The output of a welding robot's wrist: tools bolt to its front, and a bevel gear drives it from behind. Datum: the tool axis, with x measured forward from the wrist centre (mm).

- Front face at x = 100: outer pilot Ø80, four M6 on Ø63 at 45°, one Ø6 pin on the same circle, as in ISO 9409-1-63-4-M6.
- Crossed roller bearing: Ø70 bore, 13 wide, from x = 56; a shim ring Ø70 x Ø80, nominally 0.5 thick, lies between its inner ring and the flange's shoulder.
- Bevel gear: bolts on from behind at x = 56, over a shim of nominally 0.5, centred on Ø55; eight M4 and two Ø4 dowels on Ø63. Gear back and shim are Ø80, so they bear on the bearing's inner ring.
- Seal lips run on Ø55 behind and Ø80 in front.
- Open passage of Ø50 for a sensor lead; its front end is also the tool's inner pilot.
- Zero mark on the rim at x = 90, in line with the pin; it meets a mark on the bearing cap when the axis stands at zero.
- Load: 20 kg, 40 N m tilting, 120 N m peak torque.
- Spatter in front, oil behind. 300 a year.

Every interface is round and on one axis, so this is a turned part. C45 gives firm threads and seal tracks that aluminium would not.

The steps grow toward the tool: Ø55 for gear and rear seal, Ø70 for the bearing, Ø80 for the front seal, then a Ø92 collar and the Ø80 pilot, 5 mm long. Bearing and gear slide on from behind, and the gear's screws clamp the bearing against the Ø80 shoulder through its shim. The seat is 13.48 mm long for the 13 mm bearing, and the shim is picked 0.02 mm thicker than the gap; without it the ring would be loose.

The Ø50 passage leaves a 2.5 mm wall under the gear. It only centres the gear and carries a seal. The torque enters at x = 56 through the two dowels, 120 / 0.063 = 1.9 kN each, into thicker metal.

The tight spot is the bearing seat: only 1.5 mm of steel stays outside the M4 threads. They go 9 mm deep.

Nickel protects the face from rust, with the fits masked.

The model, in build123d:

```python
"""Tool flange. z is the brief's x: forward along the tool axis from the wrist centre."""

from math import acos, cos, radians, sin, tan
from typing import NamedTuple
from build123d import *

TOP = Plane.XY
SIDE = Plane.XZ


class Level(NamedTuple):
    """A face parallel to a plane, which looks along the plane's normal (way 1) or against it (way -1)."""
    plane: Plane
    z: float
    way: int = 1

    def frame(self, u=0, v=0):
        return Plane(self.plane.from_local_coords((u, v, self.z)), self.plane.x_dir, self.plane.z_dir * self.way)

    def raised(self, height):
        return Level(self.plane, self.z + self.way * height, self.way)


class Holes(NamedTuple):
    """Holes that are "drilled" through, "tapped" blind, "tapped through", "reamed" or "countersunk"; seat is a spot face (diameter, height)."""
    level: Level
    points: list
    d: float
    depth: float
    kind: str = "drilled"
    seat: tuple = None


def polar(radius, angle, centre=(0, 0)):
    return centre[0] + radius * cos(radians(angle)), centre[1] + radius * sin(radians(angle))


def ring(d, count, start=0, centre=(0, 0)):
    return [polar(d / 2, start + 360 * k / count, centre) for k in range(count)]


PITCH = {3: 0.5, 4: 0.7, 5: 0.8, 6: 1, 8: 1.25, 10: 1.5, 12: 1.75, 14: 2, 16: 2}  # ISO 261
LEAD_IN = 0.5
CENTRE = (0, 0)


def zero_mark(level, point):
    """One of two marks that face each other across a joint when its axis stands at zero."""
    return Holes(level, [point], 3, 3)


FLANGE_FACE = 100
SHIM = 0.5  # nominal, for the shims behind the bevel gear and beside the bearing; each is picked at assembly
NIP = 0.02  # the shim beside a clamped bearing ring is picked this much thicker than the gap that is measured
SHIM_GAP = SHIM - NIP
PASSAGE = 50  # the hollow through the flange, for the sensor's lead


def gear_fixing(level, circle, screw, thread, pin, depth):
    """Eight screws and two dowels on one circle."""
    places = ring(circle, 10)
    return Holes(level, places[1:5] + places[6:], screw, thread, "tapped"), Holes(level, places[::5], pin, depth, "reamed")


HEAD_FRONT = 69
J6_BEARING, J6_REAR_SEAL, J6_FRONT_SEAL = (70, 100, 13), (55, 65, 5), (80, 92, 7)  # RB7013 and two shaft seals
TOOL_FLANGE = [(J6_REAR_SEAL[0], 20, 56), (J6_BEARING[0], 56, HEAD_FRONT + SHIM_GAP), (J6_FRONT_SEAL[0], HEAD_FRONT + SHIM_GAP, 85), (92, 85, 95), (80, 95, FLANGE_FACE)]
BEVEL_TAPS, BEVEL_DOWELS = gear_fixing(Level(TOP, 56, -1), 63, 4, 9, 4, 6)
TOOL_CIRCLE = 63
TOOL_TAPS = Holes(Level(TOP, FLANGE_FACE), ring(TOOL_CIRCLE, 4, 45), 6, 11, "tapped")
TOOL_DOWEL = Holes(TOOL_TAPS.level, [(0, TOOL_CIRCLE / 2)], 6, 6, "reamed")
FLANGE_MARK = zero_mark(Level(SIDE, -46, -1), (0, 90))


def corners(outline):
    """Each corner of an outline as (start, middle, end) of its arc; a sharp corner has no middle."""
    result = []
    for before, here, after in zip(outline[-1:] + outline[:-1], outline, outline[1:] + outline[:1]):
        point, radius = Vector(*here[:2]), here[2] if len(here) > 2 else 0
        back, on = (Vector(*before[:2]) - point).normalized(), (Vector(*after[:2]) - point).normalized()
        if radius:
            half = acos(back.dot(on)) / 2
            result.append((point + back * (radius / tan(half)), point + (back + on).normalized() * (radius / sin(half) - radius), point + on * (radius / tan(half))))
        else:
            result.append((point, None, point))
    return result


def sketch(plane, outline, level=0):
    """The face within an outline."""
    edges, arcs = [], corners(outline)
    for (start, middle, end), following in zip(arcs, arcs[1:] + arcs[:1]):
        if middle is not None:
            edges.append(Edge.make_three_point_arc(start, middle, end))
        edges.append(Edge.make_line(end, following[0]))
    return plane.offset(level) * Face(Wire(edges))


def revolved(profile, plane=TOP, centre=CENTRE):
    """The solid of a turned profile about the plane's normal."""
    section = sketch(Plane.XZ, [(d / 2, *rest) for d, *rest in profile])
    return Solid.revolve(section, 360, Axis.Z).transform_shape(Level(plane, 0).frame(*centre).reverse_transform)


def stepped(steps, inside=False, lead_in=LEAD_IN):
    """The profile of (diameter, from, to) steps, with a lead-in on every edge that stands out."""
    way, profile = -1 if inside else 1, []
    for k, (d, start, end) in enumerate(steps):
        free_start = k == 0 or way * (d - steps[k - 1][0]) > 2 * lead_in
        free_end = k == len(steps) - 1 or way * (d - steps[k + 1][0]) > 2 * lead_in
        profile += [(d - 2 * way * lead_in, start), (d, start + lead_in)] if free_start and lead_in else [(d, start)]
        profile += [(d, end - lead_in), (d - 2 * way * lead_in, end)] if free_end and lead_in else [(d, end)]
    return profile


def turn(outside, inside=0, lead_in=LEAD_IN, mode=Mode.ADD):
    """A turned body from its outside steps and its bore: one diameter, or steps."""
    start, end = outside[0][1], outside[-1][2]
    if inside:
        hollow = stepped(inside if isinstance(inside, list) else [(inside, start, end)], True, lead_in)
    else:
        hollow = [(0, start), (0, end)]
    add(revolved(stepped(outside, False, lead_in) + hollow[::-1]), mode=mode)


def pilot(holes):
    """Diameter and full depth of the drill that goes before a tap or reamer."""
    if holes.kind == "reamed":
        return round(holes.d - (0.2 if holes.d < 13 else 0.5), 1), holes.depth + 1
    return round(holes.d - PITCH[holes.d] + 0.01, 1), holes.depth + 2.5 * PITCH[holes.d]


def drill(*patterns):
    for holes in patterns:
        profile = [(0, holes.seat[1]), holes.seat, (holes.seat[0], 0)] if holes.seat else [(0, 0)]
        profile += [(2 * holes.d, 0), (holes.d, -holes.d / 2)] if holes.kind == "countersunk" else [(holes.d, 0)]
        profile.append((holes.d, -holes.depth))
        if holes.kind in ("tapped", "reamed"):
            d, depth = pilot(holes)
            profile += [(d, -holes.depth), (d, -depth), (0, -depth - 0.3 * d)]
        else:
            profile.append((0, -holes.depth - 0.3 * holes.d))
        add([revolved(profile, holes.level.frame(*point)) for point in holes.points], mode=Mode.SUBTRACT)


with BuildPart() as flange:
    turn(TOOL_FLANGE, PASSAGE)
    drill(BEVEL_TAPS, BEVEL_DOWELS, TOOL_TAPS, TOOL_DOWEL, FLANGE_MARK)

result = flange.part
```
